- Top plate of the right-hand box girder in a laser cutter's welded bed. Datum: the bed's middle, x across, y to the rear; top face at z 500.
- Girder webs below it: x 820 to 832 and 1026 to 1038. No access inside.
- Slat table's side at x 806; side cover at x 1038; corner covers butt at y ±2125.
- Welded on top: rail seat x 841 to 901, rack seat x 917 to 942, upright 4 mm strips at x 819 and 1025.
- End stops: four M10 each, reaching 18 mm below the face, at x 850 and 902; y 1704 and 1756, and y -1854 and -1906. A runaway gantry hits a stop with 19 kN, 75 mm above the plate; the screws nearest the blow are 66 mm from the stop's far edge.
- Switch brackets: M5 at x 957; y 1577, 1617, -1727, -1767.
- Cover brackets: M6 at x 910 and 940, y ±2103; and at x 1016, 15 mm either side of y 0, ±900, ±1800.
- 300 a year.

The end stop decides the thickness. A 19 kN blow at 75 mm height tips the stop about its far edge, 66 mm from the two loaded screws, so each is pulled with 19 x 75 / (2 x 66) = 10.8 kN. Nuts cannot be reached inside a closed girder, so the plate itself must hold the thread. I make it 20 mm thick, which takes the full 18 mm of the M10 screws.

S235 welds readily to the webs and seats. The blank is laser-cut, 228 x 4250 mm, from x 810 to 1038. That covers both webs, with 10 mm beyond the inner one for its weld, and leaves 4 mm to the table. At the outer web the plate ends flush, against the side cover, so there is no ledge for a fillet and no room for a proud bead. A square edge would also leave this weld no groove, so the plate's lower outer edge has a milled bevel of 6 mm x 45°, which is filled and ground flush. The other 6 mm of the web's thickness bear the plate.

The stop holes are tapped through. The M5 and M6 holes are blind, with 11 mm of thread, which is ample for light brackets. The two ends differ because the stops and switches do not lie symmetrically about the bed's middle.

The model, in build123d:

```python
"""Girder top."""

import math
from typing import NamedTuple
from build123d import *

UP = (0, 0, 1)
BOTH = (1, -1)
HERE, TURNED = Location(), Rot(0, 0, 180)
SIDES = [HERE, TURNED]
CUT = Mode.SUBTRACT
SHEET = 2
BRACKET = 3
BED_HALF_L = 2275
BED_HALF_W = 1040
CORNER_W = 230
CORNER_D = 150
GIRDER_HALF_L, GIRDER_IN, GIRDER_OUT = BED_HALF_L - CORNER_D, BED_HALF_W - CORNER_W, BED_HALF_W - SHEET
GIRDER_LOW = 130
GIRDER_TOP = 500
FLANGE_T = 20
SEAM_BEVEL = 6  # the groove for the flush weld to the outer web
WEB_TOP = GIRDER_TOP - FLANGE_T
TAB_HOLE = 22
SKIRT_FIX_YS = range(-1800, 1801, 900)


class Guide(NamedTuple):
    """A profile rail and its ball block, to the sizes of ISO 12090-1."""
    size: int
    length: float
    rail: tuple  # width, height, waist
    holes: tuple  # pitch, thread, counterbore depth
    height: float
    gap: float
    block: tuple  # width, length, length of the steel body
    taps: tuple  # pitch along, pitch across, depth


Y_GUIDE = Guide(30, 3520, (28, 26, 20.5), (80, 8, 12), 45, 6, (60, 97.4, 70), (40, 40, 10))
Y_RAIL_X = 870
Y_MIDDLE = -75
WORK_AREA = (1500, 3000)
OVERRUN, TRIP = 45, 43
X_STROKE, Y_STROKE = (size + 2 * OVERRUN for size in WORK_AREA)
SEAT_HALF_L = 190
Y_BLOCK_Y = 135
Y_STOP = (80, 80, 86)
Y_STOP_X = 876  # the inner folds of the rail's pleated cover pass between the stop and the slat table
BUFFER = 30
SWITCH_NOSE = 35
SWITCH_GAP = 2
THREADS = {3: (0.5, 3.4, 6.5), 4: (0.7, 4.5, 8), 5: (0.8, 5.5, 9.5), 6: (1, 6.6, 11), 8: (1.25, 9, 14), 10: (1.5, 11, 18), 12: (1.75, 13.5, 20), 20: (2.5, 22, 33)}
CAP = "ISO4762"
BUTTON = "ISO7380"


class Screws(NamedTuple):
    """A set of screws: what they clamp is grip thick, and each spot is where a head bears."""
    kind: str
    d: int
    length: int
    grip: float
    spots: list


def spots(way, points):
    return [Plane(origin=p, z_dir=way).location for p in points]


def within(places, inner):
    return [place * spot for place in places for spot in inner]


def corners(across, along, z):
    return [(sx * across / 2, sy * along / 2, z) for sx in BOTH for sy in BOTH]


Y_STOPS = within(within([Pos(Y_STOP_X, 0, GIRDER_TOP)], SIDES), [Pos(0, Y_STROKE / 2 + SEAT_HALF_L + BUFFER, 0)])
Y_ANGLES = [Pos(Y_RAIL_X + Y_GUIDE.block[0] / 2 + SWITCH_GAP + SWITCH_NOSE, s * (Y_STROKE / 2 + Y_BLOCK_Y + Y_GUIDE.block[2] / 2 - TRIP), GIRDER_TOP) * Rot(0, 0, 90) for s in BOTH]
CORNERS = within(within([Pos(BED_HALF_W - CORNER_W / 2, 0, 0)], SIDES), [Pos(0, GIRDER_HALF_L, 0)])
CORNER_TABS = [Pos(0, 0, GIRDER_TOP), Pos(0, 0, GIRDER_LOW) * Rot(0, 180, 0)]
SKIRT_TABS = [Pos(GIRDER_OUT, y, GIRDER_TOP) * Rot(0, 0, -90) for y in SKIRT_FIX_YS]
Y_STOP_SCREWS = Screws(CAP, 10, 90, Y_STOP[2] - 14, within([Pos(0, Y_STOP[1] / 2)], spots(UP, corners(52, 52, Y_STOP[2] - 14))))
ANGLE_SCREWS = Screws(BUTTON, 5, 12, BRACKET, spots(UP, [(s * 20, -20, BRACKET) for s in BOTH]))
TAB_SCREWS = Screws(BUTTON, 6, 12, BRACKET, spots(UP, [(s * 15, -TAB_HOLE, BRACKET) for s in BOTH]))


def block(x0, x1, y0, y1, z0, z1, mode=Mode.ADD):
    with Locations(((x0 + x1) / 2, (y0 + y1) / 2, (z0 + z1) / 2)):
        Box(abs(x1 - x0), abs(y1 - y0), abs(z1 - z0), mode=mode)


def rounds(d, z0, z1, places=(HERE,), mode=Mode.ADD):
    with Locations(*within(places, [Pos(0, 0, (z0 + z1) / 2)])):
        Cylinder(d / 2, abs(z1 - z0), mode=mode)


def tap(screws, places=(HERE,), through=0):
    """Threads through a wall so thick, or blind, with the tap drill's hole below them."""
    pitch = THREADS[screws.d][0]
    end = screws.grip + through if through else screws.length + math.ceil(1.6 * pitch)
    rounds(screws.d, -end, -screws.grip, within(places, screws.spots), CUT)
    if not through:
        rounds(round(screws.d - pitch + 0.01, 1), -end - 2 * pitch, -end, within(places, screws.spots), CUT)


side = 1

with BuildPart() as part:
    block(GIRDER_IN, GIRDER_OUT, -GIRDER_HALF_L, GIRDER_HALF_L, WEB_TOP, GIRDER_TOP)
    chamfer(part.edges().filter_by(Axis.Y).group_by(Axis.Z)[0].sort_by(Axis.X)[-1], SEAM_BEVEL)  # lower outer edge
    tap(TAB_SCREWS, within(CORNERS, CORNER_TABS[:1]) + SKIRT_TABS)
    tap(Y_STOP_SCREWS, within([Pos(0, side * Y_MIDDLE, 0)], Y_STOPS), FLANGE_T)
    tap(ANGLE_SCREWS, within([Pos(0, side * Y_MIDDLE, 0)], Y_ANGLES))

result = part.part
```
